The lid of a steel cabinet on which a life-size robot figure sits. Positions are behind the middle of the front edge, and to either side of it.

- Frame below: 980 mm deep, 1,130 mm wide, of 40 mm tube, with two cross tubes centred 150 and 280 mm back.
- The figure's spine is held by four M10 bolts through those cross tubes, 65 mm to each side. They carry its load.
- The pelvis shell is held from below by 4.2 mm tapping screws, 76 and 344 mm back, 100 mm to each side.
- A cable trunk rises through a 40 mm grommet, 191 mm back, in the middle.
- A stop-button box stands 580 mm back and 480 mm to the figure's right. It has four 4.2 mm screws on a 56 mm square, and a cable in a 16 mm grommet at its centre.
- Two ties hold the piano in place. Their pads, 40 mm deep and 56 mm wide, are welded on top, centred 25 mm back and 120 mm to each side, over the front tube.
- Two cable hangers and five earth studs are welded underneath.
- Mass up to 20 kg. Ten a year.

The spine's bolts clamp straight through to the cross tubes, and the pads of the piano's ties stand over the front tube, so this piece is a cover and carries little itself. That allows a flat S235 sheet of 2 mm. It weighs 0.98 × 1.13 × 2 × 7.85 = 17 kg, where 3 mm would weigh 26 kg and miss the limit.

It is laser-cut in one go with all its holes, welded to the frame and powder-coated with it. It covers the full 980 × 1,130 mm, with 4 mm corner radii.

The M10 bolts get 11 mm holes. The tapping screws get 5.5 mm ones, because the places of their threads depend on printed shells, and 1.3 mm of play takes up the difference. The two grommet holes are 40 and 16 mm.

The model, in build123d:

```python
"""Seat top.

The origin is on the underside, 230 mm behind the middle of the front edge. X points forward, Y to the figure's left.
"""

import math
from build123d import *

SEAT_BACK = -750
SEAT_FRONT = 230
SEAT_HALF = 565
SEAT_SHEET = 2
FRAME_HOLE = 5.5             # for 4.2 screws whose places depend on the welded frame or on a sintered shell
STOP_BOX_AT = (-350, -480)
STOP_BOX_HOLE = 16
STOP_BOX_SCREWS = (56, 56)
FOOT_X = 15
FOOT_BOLTS = 130
TRUNK_X, TRUNK_HOLE = 39, 40
PELVIS_BACK = -128
PELVIS_FRONT = 168
PELVIS_SCREWS = [(x, y) for x in (PELVIS_BACK + 14, PELVIS_FRONT - 14) for y in (-100, 100)]
CUT = Mode.SUBTRACT
Z = Vector(0, 0, 1)
CLEAR = {1.6: 1.8, 2: 2.4, 2.5: 2.9, 3: 3.4, 4: 4.5, 5: 5.5, 6: 6.6, 8: 9, 10: 11}


def sin(a):
    return math.sin(math.radians(a))


def cos(a):
    return math.cos(math.radians(a))


def grid(a, b, at=(0, 0)):
    return [(at[0] + i * a / 2, at[1] + j * b / 2) for i in (-1, 1) for j in (-1, 1)]


def point(axis, level, p):
    """A point of the plane across X (y, z), Y (x, z) or Z (x, y)."""
    return Vector(level, p[0], p[1]) if axis.X else Vector(p[0], level, p[1]) if axis.Y else Vector(p[0], p[1], level)


def on(axis, level, places):
    return [point(axis, level, p) for p in places]


def facing(axis, edges):
    face = Face(Wire(edges))
    return face if face.normal_at().dot(axis) > 0 else -face


def sketch(axis, level, corners):
    """A closed outline across that axis; a corner's third number is its radius."""
    spots, ends, edges = on(axis, level, corners), [], []
    for k, p in enumerate(spots):
        r = corners[k][2] if len(corners[k]) > 2 else 0
        a, b = (spots[k - 1] - p).normalized(), (spots[(k + 1) % len(spots)] - p).normalized()
        half = a.get_angle(b) / 2
        run = r * cos(half) / sin(half)
        ends.append((p + a * run, p + (a + b).normalized() * (r / sin(half) - r) if r else None, p + b * run))
    for (start, middle, end), after in zip(ends, ends[1:] + ends[:1]):
        if middle is not None:
            edges.append(Edge.make_three_point_arc(start, middle, end))
        if (after[0] - end).length > 1e-6:
            edges.append(Edge.make_line(end, after[0]))
    return facing(axis, edges)


def oblong(u0, u1, v0, v1, r=0):
    return [(u0, v0, r), (u1, v0, r), (u1, v1, r), (u0, v1, r)]


def rod(d, start, along, length):
    return Solid.make_cylinder(d / 2, length, Plane(Vector(start), z_dir=along))


def holes(d, places, along, depth):
    add([rod(d, p, along, depth) for p in places], mode=CUT)


FOOT_PLACES = grid(FOOT_BOLTS, FOOT_BOLTS, (FOOT_X, 0))

with BuildPart() as piece:
    extrude(sketch(Z, 0, oblong(SEAT_BACK, SEAT_FRONT, -SEAT_HALF, SEAT_HALF, 4)), SEAT_SHEET)
    holes(CLEAR[10], on(Z, 0, FOOT_PLACES), Z, SEAT_SHEET)
    holes(FRAME_HOLE, on(Z, 0, PELVIS_SCREWS + grid(*STOP_BOX_SCREWS, STOP_BOX_AT)), Z, SEAT_SHEET)
    holes(STOP_BOX_HOLE, [(*STOP_BOX_AT, 0)], Z, SEAT_SHEET)
    holes(TRUNK_HOLE, [(TRUNK_X, 0, 0)], Z, SEAT_SHEET)

result = piece.part
```
